Steel tie plates run along the legs of a transformer core and are earthed, but the core itself may be earthed at one point only, so three of the plates in each transformer need insulation from the laminations, 6,000 pieces a year. Each plate is 25 mm wide, 310 mm long and 1.5 mm thick, with corners of 3 mm radius, and is held by bolts in 10 mm sleeves at z ±140 mm from its middle. There the clamps press plate and insulation together to the 2 mm thickness of the packings beside them, with up to 18 kN a bolt; between the bolts, wedges leave a space 28 mm wide, inside a coil that runs at up to about 165 °C.

A second contact between core and earth would close a loop in which current could circulate, so the plate must not touch the laminations anywhere. Aramid paper stands the heat inside the coil and is die-cut to shape.

The packings are 2 mm thick and the plate 1.5 mm, which leaves 0.5 mm for the paper. Thicker paper would hold the clamp off the packings, and thinner paper would leave the plate loose.

The outline is 27 x 312 mm, 1 mm larger than the plate all round, so that a plate laid slightly off centre still rests on paper. That leaves 0.5 mm to the wedge on each side. The corners have a 4 mm radius, which keeps the same rim round the plate's corners.

Two 10.5 mm holes pass the sleeves. They need no rim, because the sleeve fills the hole to within 0.25 mm all round.

The part in OpenSCAD (millimetres):

```openscad
// Tie plate paper. Keeps a tie plate off the laminations.
// Drawn lying flat: its length, along z in the transformer, is along y here. Origin: the middle of the underside.

$fn = 96;

LEG_W = 60;
WINDOW_H = 220;
TIE_W = 25;
TIE_END = 15;
TIE_R = 3;
TIE_PAPER_T = 0.5;
TIE_PAPER_RIM = 1;
SLEEVE_HOLE = 10.5;
YOKE_RISE = (WINDOW_H + LEG_W) / 2;
rim = TIE_PAPER_RIM;
thick = TIE_PAPER_T;

module rounded_rectangle(width, height, r) {
    offset(r = r)
        square([width - 2 * r, height - 2 * r], center = true);
}

module strip() {
    linear_extrude(height = thick)
        difference() {
            rounded_rectangle(TIE_W + 2 * rim, 2 * (YOKE_RISE + TIE_END + rim), TIE_R + rim);
            for (y = [-YOKE_RISE, YOKE_RISE])
                translate([0, y])
                    circle(d = SLEEVE_HOLE);
        }
}

strip();
```
